- Front, floor and back of the wet room around a grinding wheel and a wafer chuck. It catches up to 10 L/min of water with slurry and leads it to one drain.
- Datum: the drain's axis, midway between two side walls 164.2 mm apart, and the bed's pads. The bed's deck is 5 mm lower.
- Drain pipe: 38.1 mm outside. Like the walls, the water tube and the mist pipe, it is TIG welded to the pan.
- Wheel: 200 mm, axis 8 mm in front and 220 up, swinging 15 mm each way. Chuck: 208 mm, axis 90 behind and 220 up.
- Hood: its front leans back 10°. Its lip is 170 in front and 189 up, and presses an 18 mm wide foam strip to 3 mm.
- Lower front skin: top 15 up, face 165 in front, with a 20 mm flange turned in along its top.
- Through the back: a 12.7 mm water tube, 45 left and 346 up; a mist pipe of 47.8 mm bore, 17 right and 325 up. No finger may pass the pipe.
- The hood's hinge gap drips 299 to 305 behind.
- 40 a year.

Water must find the drain from everywhere, so one sheet runs from the hood's sill to behind its hinge, with no joint across the floor.

- **Material and process:** 1.9 mm 304 stainless, laser cut, folded seven times and polished. It is pickled once the walls and pipes are welded on, to take off the heat tint. It is 164.2 mm wide to fit between the walls.
- **Floor:** it falls 13 mm over 151 mm from the front and 20 mm over 188 mm from the back, to a 64 mm flat around the drain hole. The front edge starts 4 mm above the lower skin; behind it the falling floor clears the rear edge of the skin's flange by only 0.7 mm.
- **Front:** it rises upright, then leans 10° to carry on the hood's line. A 20 mm sill turned inward seats the foam strip.
- **Back:** it stands 24 mm behind the chuck.
- **Shelf:** above the back, the sheet slopes up to the rear at 20° and passes under the hinge gap, so drips run back into the room.
- **Openings:** a close hole for the water tube, and slots 6 mm wide before the mist pipe, which let air out but no finger in.

CAD program (OpenSCAD, mm):

```openscad
// Chamber pan. Front, sloping floor and back of the wet room.
// The origin lies midway between the walls, level with the bed's pads and 110 behind the drain's axis; x points right, y to the rear.
// The places below are the machine's own; HOOD_X and PAD_Z are taken off them.

$fn = 96;

INOX = 1.9;  // stainless
FRONT = -275;
SEAM_Z = 895;
TOP_Z = 1305;
BROW_H = 310;  // from the crease to the top
FLANGE = 20;
GRILLE_SLOT = 6;
GRILLE_PITCH = 9;
HOOD_X = -187;
CHAMBER_W = 168;
HOOD_FRONT = FRONT - 18;
HOOD_LEAN = 10;
HOOD_LIP_Z = 1069;
HINGE_Y = 192;
WET_BACK = 110;
SUMP_Z = 886;
DRAIN_Y = -110;
DRAIN_D = 38.1;
SILL_GAP = 3;
MIST_X = -170;
MIST_Z = 1205;
MIST_D = 50.8;
NOZZLE_X = -232;
NOZZLE_Z = 1226;
NOZZLE_D = 12.7;
PAD_Z = 880;

BEND_STEPS = 16;
eps = 0.1;

function unit(v) = v / norm(v);
function left(v) = [-v.y, v.x];

// The arc at corner b between a and c, shifted to the left of the path.
// A bend has an inner radius of t.
function bend(a, b, c, t, shift) =
    let (
        u = unit(b - a),
        v = unit(c - b),
        turn = atan2(cross(u, v), u * v),
        radius = turn > 0 ? 2 * t : t,
        reach = radius * tan(abs(turn) / 2),
        centre = b - u * reach + left(u) * radius * sign(turn),
        heading = atan2(u.y, u.x)
    )
    [for (k = [0 : BEND_STEPS])
        let (angle = heading + turn * k / BEND_STEPS)
        centre + (shift - sign(turn) * radius) * [-sin(angle), cos(angle)]];

// Points along the path, shifted to its left.
function run(path, t, shift = 0) =
    let (n = len(path))
    concat(
        [path[0] + left(unit(path[1] - path[0])) * shift],
        [for (k = [1 : n - 2]) each bend(path[k - 1], path[k], path[k + 1], t, shift)],
        [path[n - 1] + left(unit(path[n - 1] - path[n - 2])) * shift]
    );

// The section of a bent sheet that lies to the left of its path.
module folded(path, t) {
    far = run(path, t, t);
    polygon(concat(run(path, t), [for (k = [len(far) - 1 : -1 : 0]) far[k]]));
}

// Places children with their z axis to the rear and their y axis up.
module facing_rear(x, y, z) {
    translate([x, y, z]) rotate([90, 0, 180]) children();
}

module slot(length, width) {
    hull()
        for (x = [-length / 2, length / 2])
            translate([x, 0]) circle(d = width);
}

// Slots that fill a circle in a sheet, too narrow for a finger.
module grille(d, t) {
    reach = (d - GRILLE_SLOT) / 2;
    rows = floor(2 * reach / GRILLE_PITCH) + 1;
    translate([0, 0, -t - eps])
        linear_extrude(t + 2 * eps)
            for (k = [0 : rows - 1]) {
                v = GRILLE_PITCH * (k - (rows - 1) / 2);
                translate([0, v])
                    slot(round(2 * sqrt(reach * reach - v * v)), GRILLE_SLOT);
            }
}

CREASE_Z = TOP_Z - BROW_H;
CAP_Y = HINGE_Y + 3;
SILL_Z = HOOD_LIP_Z - SILL_GAP;
SHELF_Z = 1275;

// The hood's leaning front at a height.
function hood_y(z) = HOOD_FRONT + (z - CREASE_Z) * tan(HOOD_LEAN);

path = [
    [hood_y(SILL_Z) + FLANGE, SILL_Z],
    [hood_y(SILL_Z), SILL_Z],
    [HOOD_FRONT, CREASE_Z],
    [HOOD_FRONT, SEAM_Z + 4],
    [DRAIN_Y - 32, SUMP_Z],
    [DRAIN_Y + 32, SUMP_Z],
    [WET_BACK, SUMP_Z + 20],
    [WET_BACK, SHELF_Z - 32],
    [CAP_Y + INOX, SHELF_Z]
];

module pan() {
    difference() {
        rotate([90, 0, 90])
            linear_extrude(CHAMBER_W - 2 * INOX, center = true)
                translate([0, -PAD_Z]) folded(path, INOX);

        // drain
        translate([0, DRAIN_Y, 0]) cylinder(d = DRAIN_D + 0.2, h = 20);

        // nozzle
        facing_rear(NOZZLE_X - HOOD_X, WET_BACK, NOZZLE_Z - PAD_Z)
            translate([0, 0, -INOX - eps])
                cylinder(d = NOZZLE_D + 0.2, h = INOX + 2 * eps);

        // mist
        facing_rear(MIST_X - HOOD_X, WET_BACK, MIST_Z - PAD_Z)
            grille(MIST_D - 5, INOX);
    }
}

pan();
```
